Behind the front shell of a facade robot, an upright wall must carry the propeller unit. Datum: its front face, at mid-width on the floor; x sideways, z up. Floor and deck are 460 mm apart; each offers M5 screws at x=±55, 25.4 mm behind the face. The water tank's strap stands 50 mm behind it, with a low foot 27 mm behind, left of x=−81.

The propeller unit hangs on four M5 bolts at (±62, 359) and (±62, 399). It weighs 6.5 kg, centred about 100 mm ahead, and pushes 34 N either way. Its three leads, up to 7 mm thick, pass at z=334, x=0 and ±22; a lamp lead passes at (0, 227). The shell lies flat on the face, with M4 screws at (±60, 39), (±44, 249) and (0, 167). Splashes get in. Sixty a year.

The weight makes 64 N x 0.1 m = 6.4 N m. Over bolts 40 mm apart that pulls each upper one with about 80 N, so stiffness matters more than strength. A flat sheet would flap under the propellers. I fold 3 mm 5052 into a shallow tray: 170 mm wide, with side lips that make it 26 mm deep and just clear the strap's foot.

Top and bottom fold back into 38 mm feet, whose clinch nuts take the floor and deck screws. All other threads are clinch nuts on the back too, so the shell lies flat and everything is screwed from outside. The leads pass 12 mm holes with room for grommets.

Five windows with 12 mm corners lighten the web and leave bands around the bolts. Laser, press brake and anodising need no tool of its own.

CAD program (CadQuery, mm):

```python
"""Bulkhead."""

import math
import cadquery as cq

X, Y, Z = cq.Vector(1, 0, 0), cq.Vector(0, 1, 0), cq.Vector(0, 0, 1)
SIDES = (-1, 1)
CLINCH = {3: (4.2, 6.3, 1.5), 4: (5.4, 7.9, 2), 5: (6.4, 8.7, 2), 6: (8.7, 11, 4)}  # clinch nuts: hole, body, height
TRAY_T = 3
FLOOR_Z, DECK_Z = 498, 961  # undersides
FLOOR_TOP = FLOOR_Z + TRAY_T
BODY_FRONT_Y = -495
SHELL_T = 2.6
SHELL_SCREWS = [(s * 60, 540) for s in SIDES]
BULKHEAD_X, BULKHEAD_LIP, BULKHEAD_FOOT = 85, 20, 32
BULKHEAD_BOLTS = [(s * 55, -467) for s in SIDES]
LAMP_SCREWS = [(-44, 750), (44, 750), (0, 668)]
LED_Z = 728
FAN_Z = 880
POD_LEADS = [(s * 22, -45) for s in (-1, 0, 1)]
GROMMET_HOLE = 12
POD_CLAMP_X = 62
CLAMP_BOLT = 20


def flange(at, out, up, length, leg, t, r):
    """A bend of 90 degrees and its leg; at is the middle of the sheet's edge, on the face toward which it folds."""
    c = math.sqrt(0.5)
    return (
        cq.Workplane(cq.Plane(origin=at, xDir=out, normal=out.cross(up)))
        .moveTo(0, 0)
        .threePointArc((r * c, r - r * c), (r, r))
        .lineTo(r, r + leg)
        .lineTo(r + t, r + leg)
        .lineTo(r + t, r)
        .threePointArc(((r + t) * c, r - (r + t) * c), (0, -t))
        .close()
        .extrude(length / 2, both=True)
    )


POD_BOLTS = [(s * POD_CLAMP_X, k * CLAMP_BOLT) for s in SIDES for k in SIDES]


def make_bulkhead():
    t, high, x = TRAY_T, DECK_Z - FLOOR_TOP, BULKHEAD_X - 2 * TRAY_T
    front = cq.Workplane("XZ", origin=(0, 0, -FLOOR_TOP))
    top = cq.Workplane("XY", origin=(0, 0, high))

    wall = cq.Workplane("XY").box(2 * x, t, high - 4 * t).translate((0, t / 2, high / 2))
    for s in SIDES:
        wall = wall.union(flange((s * x, t, high / 2), X * s, Y, high - 30, BULKHEAD_LIP, t, t))
        wall = wall.union(
            flange((0, t, high / 2 + s * (high / 2 - 2 * t)), Z * s, Y, 2 * x - 16, BULKHEAD_FOOT, t, t)
        )

    wall = (
        wall.copyWorkplane(top)
        .pushPoints([(u, y - BODY_FRONT_Y - SHELL_T) for u, y in BULKHEAD_BOLTS])
        .hole(CLINCH[5][0])
        .copyWorkplane(front)
        .pushPoints(SHELL_SCREWS + LAMP_SCREWS)
        .hole(CLINCH[4][0], 5)
        .copyWorkplane(front)
        .pushPoints([(u, FAN_Z + z) for u, z in POD_BOLTS])
        .hole(CLINCH[5][0], 5)
        .copyWorkplane(front)
        .pushPoints([(u, FAN_Z + z) for u, z in POD_LEADS] + [(0, LED_Z)])
        .hole(GROMMET_HOLE, 5)
    )

    # lightening windows
    for u, z, w, h in ((0, 586, 90, 130), (0, 792, 116, 54), (0, 918, 84, 50), (-44, 696, 44, 66), (44, 696, 44, 66)):
        window = cq.Workplane("XY").box(w, t, h).edges("|Y").fillet(12)
        wall = wall.cut(window.translate((u, t / 2, z - FLOOR_TOP)))
    return wall


result = make_bulkhead()
```
